Each gripper arm is a pair of 3 mm plates with 16 mm between them, and two of these brackets, 52 mm apart, cross it to carry a tipping cup. Measured from the arm's centre line at mid-height, the cup's 4.76 mm hinge pin lies 20.3 mm to one side and the pin for its return springs 20.3 mm to the other; the plates have 9.2 x 3.2 mm slots on the centre line, and a screw nearby clamps them together. The cup turns 30° about its pin and leaves a 10 mm radius free round it, a person may push it down with 100 N, everything gets wet, and 24 brackets are made a year.

With the plates already clamped by a screw, the bracket needs no fastener of its own. It is a 3 mm steel plate, laser-cut, with a 9 mm wide tab above and below that fills the thickness of each arm plate.

Its body is 16 mm high, so it also sets the plates' distance, and 55 mm long, which leaves 4.7 mm of steel beyond each pin hole. Square corners would reach 10.8 mm from the hinge pin and foul the cup. A 5 mm corner radius brings that down to 8.7 mm.

The two holes are reamed to 5 mm for the pins. They lie symmetrically, so one shape fits both ends of the arm, left or right and either way up. Paint protects it from the wet.

The model, in CadQuery:

```python
"""Cup bracket."""

import cadquery as cq

PLATE_T = 3
ARM_GAP = 16
BRACKET_L, BRACKET_R, BRACKET_TAB_W, PIN_V = 55, 5, 9, 20.3
CLEVIS_SEAT = 5

bracket = (
    cq.Workplane("XY")
    .box(BRACKET_L, ARM_GAP, PLATE_T)
    .edges("|Z")
    .fillet(BRACKET_R)
    .union(cq.Workplane("XY").box(BRACKET_TAB_W, ARM_GAP + 2 * PLATE_T, PLATE_T))
    .faces(">Z")
    .workplane(origin=(0, 0, 0))
    .pushPoints([(-PIN_V, 0), (PIN_V, 0)])
    .hole(CLEVIS_SEAT)
)

result = bracket
```
